- Job: joins one of four posts of a desktop robot arm to the bench, so that the tipping load bypasses the plastic base plate.
- Datum: the bench top.
- The base plate's underside is 8.5 mm above it, with a 4.3 mm hole for the post.
- The post is an M4 screw from above. Its end stands 4.5 mm above the bench.
- An M4 screw comes up through the bench on the same axis.
- Load: 21 N along the axis, either way.
- The user tightens it with a small spanner.
- Dry indoor use; 4,000 a year.

The sleeve has to fill the gap between plate and bench and take a screw from each end, so it is 8.5 mm long with one M4 thread right through. The post fills the upper 4 mm, a full thread diameter, and 4.5 mm remain for the bench screw. At 21 N the threads are hardly loaded.

Hexagon brass bar, 6 mm across flats, gives the spanner its grip without milling and leaves 1 mm of wall at the flats. It needs only cutting, facing and tapping, and C360 does all three cleanly. The length is faced, because a short sleeve would hang clear of the bench and pull on the plate when the screw is tightened. Both ends have a 0.4 mm chamfer on the corners, so they do not dig into the acrylic or the bench.

The part in build123d (millimetres):

```python
"""Lower sleeve."""

import math
from build123d import *

M4 = 4
FOOT_H = 8.5
SLEEVE_AF, HEX_CHAMFER = 6, 0.4
LOWER_SLEEVE_L = FOOT_H
ON_FLOOR = (Align.CENTER, Align.CENTER, Align.MIN)
flats = SLEEVE_AF
length = LOWER_SLEEVE_L
thread = M4

with BuildPart() as p:
    Cylinder(flats / 2 / math.cos(math.pi / 6), length, align=ON_FLOOR)
    chamfer(p.edges().filter_by(GeomType.CIRCLE), HEX_CHAMFER)
    with BuildSketch():
        RegularPolygon(flats / 2, 6, major_radius=False)
    extrude(amount=length, mode=Mode.INTERSECT)
    Hole(thread / 2)

result = p.part
```
